A robot's right knee is moved by a rod on a crank. The inner crank plate is bolted to the drive; this outer cheek must bridge the rod and support the crank's free end. Heights are from the inner plate's outer face, angles from the crank pin's direction, seen about the drive's axis.

- Drive: M5 threads on a 60 mm circle, heights −19 to −9, reached through the inner plate; those at 67.5°, 112.5° and 157.5° are free for this part.
- One 8 mm dowel stands 8 mm up at 135°, radius 28.
- Crank pin, 35 mm from the axis: its Ø14 end spans 19.4 to 26.4.
- The rod fills the height up to 19 and sweeps from −156° to −24°.
- A needle bearing of 15 mm bore, heights 27 to 39, runs directly on this part, on the drive's axis, with 12 kN at the drive's peak torque and 4 kN at its rated torque.

Needed: 150 a year.

The needles need a hard, ground track and the rest needs toughness, so the cheek is milled from quenched and tempered 42CrMo4. Only its journal is hardened and ground, to 14.995 mm.

The rod never enters the side between 67.5° and 157.5°. There a solid foot 19.5 mm high stands on the inner plate and lifts the cheek 0.5 mm clear of the rod. Three M5 × 40 screws go down through it into the drive. The dowel fits a hole of 8.02 mm and fixes the angle.

A plate 7 mm thick spans from the foot to the crank pin, so the pin is held at both ends. The journal rises from the plate on the drive's axis. With 12 kN acting 6.5 mm from its root it bends with 78 N m, or 235 MPa, which this steel bears only if the root is rounded. A sharp corner would drive the stress there past the steel's yield point of 650 MPa, and the repeated load could start a crack. The root therefore has a radius of 0.4 mm, which fits in the 0.5 mm below the bearing. With it the stress peaks at about 2.5 times the plain 235 MPa, 590 MPa, still under the yield point. The 4 kN that return without end bring a third of that, 200 MPa; even where they reverse, this steel lasts up to about 400 MPa.

The part in CadQuery (millimetres):

```python
"""Right crank cheek.

The drive's axis is Y, and the crank pin lies toward +X; angles turn from there toward +Z.
Height 0, the inner plate's outer face, is at y = 11, and heights run toward -Y.
"""

import math
import cadquery as cq


def circle_points(pcd, count, start=0.0):
    turns = [math.radians(start + 360 * k / count) for k in range(count)]
    return [(pcd / 2 * math.cos(t), pcd / 2 * math.sin(t)) for t in turns]


LEG_PLANE = 115
SPLIT = 0.5
LEAD_IN = 0.5
RACEWAY = 0.005
LOCATING = 0.02
CRANK_DOWELS = circle_points(56, 4, 45)
COUPLER_FACE = -81
PITCH_FACE = 19
THIGH_HALF = 28
KNEE_FACE = PITCH_FACE - COUPLER_FACE - LEG_PLANE
KNEE_CRANK = 35
KNEE_ROD_Y = (-8, 8)
CHEEK_Y, CHEEK_DOWEL, CRANK_THICK = (KNEE_ROD_Y[1] + SPLIT, 15.5), CRANK_DOWELS[1], 4  # outboard web of the knee crank
KNEE_NEEDLES = (15, 21, 12, 16)
JOURNAL_ROOT = 0.4  # radius where the journal meets the plate; the bearing begins 0.5 above the plate
ROD_PIN_END = 14
KNEE_DOWEL = 8
CHEEK_SCREWS = circle_points(60, 8, 180 / 8)[1:4]
SCREW_GRIP = 40 - 15 + 2
SCREW_HOLE, SCREW_HEAD = 5.5, 8.5 + 0.5


def level(y):
    """A workplane across the drive's axis, so far toward -Y."""
    return cq.Workplane("XZ").workplane(offset=y)


def wrap(y, arcs):
    """Arcs (u, v, radius) joined by tangents, anticlockwise."""
    following = arcs[1:] + arcs[:1]
    normals = [
        math.atan2(vb - va, ub - ua) - math.acos((ra - rb) / math.hypot(ub - ua, vb - va))
        for (ua, va, ra), (ub, vb, rb) in zip(arcs, following)
    ]

    def on(arc, angle):
        u, v, radius = arc
        return u + radius * math.cos(angle), v + radius * math.sin(angle)

    outline = level(y).moveTo(*on(arcs[0], normals[-1]))
    for k, arc in enumerate(arcs):
        sweep = (normals[k] - normals[k - 1]) % math.tau
        outline = outline.threePointArc(on(arc, normals[k - 1] + sweep / 2), on(arc, normals[k]))
        outline = outline.lineTo(*on(following[k], normals[k]))
    return outline.close()


def crank_cheek():
    """Bridges the rod's eye; its journal runs in the outer thigh, so that the rod's force lies between two bearings."""
    posts = [(x, z, 6.5) for x, z in CHEEK_SCREWS]
    foot = KNEE_FACE + CRANK_THICK
    plate = (
        wrap(CHEEK_Y[0], [(KNEE_CRANK, 0, 13), *posts, (0, 0, 15)])
        .moveTo(KNEE_CRANK, 0)
        .circle(ROD_PIN_END / 2)
        .extrude(CHEEK_Y[1] - CHEEK_Y[0])
    )
    web = wrap(foot, posts).extrude(CHEEK_Y[0] - foot)
    journal = (
        level(CHEEK_Y[1])
        .circle((KNEE_NEEDLES[0] - RACEWAY) / 2)
        .extrude(THIGH_HALF - CHEEK_Y[1])
        .faces("<Y")
        .chamfer(LEAD_IN)
    )
    root = cq.selectors.BoxSelector((-8, -CHEEK_Y[1] - 0.1, -8), (8, -CHEEK_Y[1] + 0.1, 8), boundingbox=True)
    part = plate.union(web).union(journal).edges(root).fillet(JOURNAL_ROOT)

    # dowel hole with its drill point
    radius, depth = (KNEE_DOWEL + LOCATING) / 2, 9.5
    dowel = (
        cq.Workplane("XY", origin=(CHEEK_DOWEL[0], -foot, CHEEK_DOWEL[1]))
        .polyline([(0, 0), (radius, 0), (radius, -depth), (0, -depth - radius / math.tan(math.radians(59)))])
        .close()
        .revolve(360, (0, 0, 0), (0, 1, 0))
    )
    return (
        part.cut(dowel)
        .copyWorkplane(level(CHEEK_Y[1]))
        .pushPoints(CHEEK_SCREWS)
        .cboreHole(SCREW_HOLE, SCREW_HEAD, CHEEK_Y[1] - (KNEE_FACE + SCREW_GRIP))
    )


result = crank_cheek()
```
